At the back of a small electric screwdriver, an O-ring steadies the motor's tail inside a screwed-on cover. This part is what the O-ring presses against. Stations count forward from the floor of the cover's recess.

- Recess in the cover: 20 across, 5 deep
- Two M1.6 x 6 countersunk screws come through the 2 mm cover end, 8 from the axis
- O-ring 6.5 x 1.5 in a groove 6.6 across, its middle at 2.7; squeeze it by about a fifth
- The stub that carries it is 8.4 across and ends at 0.5; a 19 mm plate stands at 5.5
- The O-ring slides in while the cover is being screwed on, and must not be cut
- Side load about 2 N, dry, warm from the motor
- Yearly need: 300

The squeeze fixes the bore. A 1.5 cord squeezed by a fifth needs a 1.2 gap, and 6.6 + 2 x 1.2 = 9 mm. That also leaves 0.3 round the 8.4 stub, so only rubber touches.

On its groove the O-ring is about 9.6 across before it enters. The mouth therefore opens to 10 and narrows to 9 over 1 mm, which gathers the ring without an edge to shave it. The straight bore behind is 4 long and holds the cord with room at both sides.

I turn the part from 6061 bar, 19.98 across for a slip fit in the recess. It is 5 long, flush with the recess and 0.5 short of the plate. The two M1.6 threads run right through, which spares blind tapping in so small a size; the screws find about 4 mm of thread. For 2 N nothing stronger is needed.

The model, in CadQuery:

```python
"""Tail seat. z runs from the mouth (z = 0, station 5) back to the recess floor (z = 5, station 0)."""

import cadquery as cq

SLIP = 0.02
EDGE = 0.3  # lead-in and edge break
SUNK_D = 1.6
MOTOR_COVER_BORE_SEAT_D = 20
TAIL_SEAT_D = MOTOR_COVER_BORE_SEAT_D - SLIP
TAIL_SEAT_LENGTH = 5
TAIL_SEAT_BORE_LEAD_D = 10
TAIL_SEAT_BORE_LEAD_LENGTH = 1
TAIL_SEAT_BORE_D = 9
REAR_SCREW_R = 8

disc = (
    cq.Workplane("XY")
    .circle(TAIL_SEAT_D / 2)
    .extrude(TAIL_SEAT_LENGTH)
    .edges("%CIRCLE")
    .chamfer(EDGE)
)

bore = (
    cq.Workplane("XZ")
    .polyline([
        (0, 0),
        (TAIL_SEAT_BORE_LEAD_D / 2, 0),
        (TAIL_SEAT_BORE_D / 2, TAIL_SEAT_BORE_LEAD_LENGTH),
        (TAIL_SEAT_BORE_D / 2, TAIL_SEAT_LENGTH - EDGE),
        (TAIL_SEAT_BORE_D / 2 + EDGE, TAIL_SEAT_LENGTH),
        (0, TAIL_SEAT_LENGTH),
    ])
    .close()
    .revolve(360, (0, 0), (0, 1))
)

screw_holes = (
    cq.Workplane("XY")
    .polarArray(REAR_SCREW_R, 0, 360, 2)
    .circle(SUNK_D / 2)
    .extrude(TAIL_SEAT_LENGTH)
)

result = disc.cut(bore).cut(screw_holes)
```
